A PCR plate holds its samples in 384 of these small cups, set 4.5 mm apart in a rigid polycarbonate deck. We need 768 million a year. Heights are from the deck's mid-plane.

- The deck is 1.5 mm thick. Its hole is 3.8 mm across at both faces and 3.7 mm at mid-plane.
- Below the deck, the cup seats in a heated block with a conical hole of 17.5° included angle, whose cone measures 4.1 mm across at height -0.75.
- Sealing film lies flat at +1.15. Pipette tips enter from above.
- When plates are stacked, the film of the plate below reaches up to -8.15; the cup must not touch it.
- It holds 45 µl, which may freeze under the film.
- Its wall may add a 4 s time constant at most to a 20 µl sample.
- A heat sealer presses down with 3.8 N; peeling film pulls up.
- -80 to 121 °C; inert to the sample.

Handling 768 million loose cups makes no sense, so each is injected straight into its hole in the deck. Medical polypropylene is inert and fills thin walls.

It does not bond to polycarbonate, so a rim and a shoulder, both 4.1 mm across, grip the deck as they shrink. Neighbouring cups stay 0.4 mm apart.

The cone wall is 0.25 mm, which gives a 20 µl sample about 3.0 s; 0.4 mm would give about 4.5 s. Higher up, the bore turns nearly straight at 3.1 to 3.2 mm, because a cone carried on upward would leave no wall at the hole's waist. With a depth of 8.8 mm the cup holds 50 µl, and 45 µl of sample freezes to 49 µl.

The mouth flares to 3.35 mm for pipette tips and leaves a 0.325 mm land for the film. The tip ends at -8.05, with a dimple that sinks the gate mark clear of the block.

CAD program (build123d, mm):

```python
"""Well. Its origin is the middle of the collar."""

from math import cos, radians, tan
from build123d import *

WALL = 1.5
DECK_Z = 10.2
UNDER_Z = DECK_Z - WALL
HOLE_D, WAIST_D, WAIST_Z = 3.8, 3.7, DECK_Z - WALL / 2
RIM_Z, RIM_D, RIM_TOP_D = 10.6, 4.1, 4
MOUTH_D, BORE_D, BORE_END_D, LEAD_IN = 3.35, 3.2, 3.1, 0.5  # bore below the mouth
SHOULDER_D, CONE_ANGLE, CONE_WALL = 4.1, 17.5, 0.25
TIP_Z, FLOOR_T, TIP_R, FLOOR_R = 1.4, 0.4, 0.5, 0.5
DIMPLE_D, DIMPLE_DEPTH = 0.9, 0.1  # sinks the gate mark into the tip


def hole_side():
    """Radius and height along a hole's wall, which is also the outside of a well's collar."""
    return [(HOLE_D / 2, UNDER_Z), (WAIST_D / 2, WAIST_Z), (HOLE_D / 2, DECK_Z)]


def well_outside():
    """Dimpled tip, cone, shoulder, collar and rim, before the bore."""
    dimple = [(0, TIP_Z + DIMPLE_DEPTH), (DIMPLE_D / 2 - DIMPLE_DEPTH, TIP_Z + DIMPLE_DEPTH), (DIMPLE_D / 2, TIP_Z)]
    tip = (SHOULDER_D / 2 - (UNDER_Z - TIP_Z) * tan(radians(CONE_ANGLE / 2)), TIP_Z)
    with BuildPart() as body:
        with BuildSketch(Plane.XZ) as section:
            Polygon(*dimple, tip, (SHOULDER_D / 2, UNDER_Z), *hole_side(), (RIM_D / 2, DECK_Z),
                    (RIM_TOP_D / 2, RIM_Z), (0, RIM_Z), align=None)
            fillet(section.vertices().sort_by_distance(tip)[0], TIP_R)
        revolve(axis=Axis.Z)
    return body.part


def well_bore():
    """Cup, cone, nearly straight bore and flared mouth: 50 microlitres, so that the greatest fill of 45 can freeze."""
    slope = tan(radians(CONE_ANGLE / 2))
    top_r = SHOULDER_D / 2 - CONE_WALL / cos(radians(CONE_ANGLE / 2))
    floor_z = TIP_Z + FLOOR_T
    floor = (top_r - (UNDER_Z - floor_z) * slope, floor_z)
    with BuildPart() as bore:
        with BuildSketch(Plane.XZ) as section:
            Polygon((0, floor_z), floor, (BORE_END_D / 2, UNDER_Z - (top_r - BORE_END_D / 2) / slope),
                    (BORE_D / 2, RIM_Z - LEAD_IN), (MOUTH_D / 2, RIM_Z), (0, RIM_Z), align=None)
            fillet(section.vertices().sort_by_distance(floor)[0], FLOOR_R)
        revolve(axis=Axis.Z)
    return bore.part


outside, bore = well_outside(), well_bore()
with BuildPart() as well:
    with Locations((0, 0, -WAIST_Z)):
        add(outside)
        add(bore, mode=Mode.SUBTRACT)

result = well.part
```
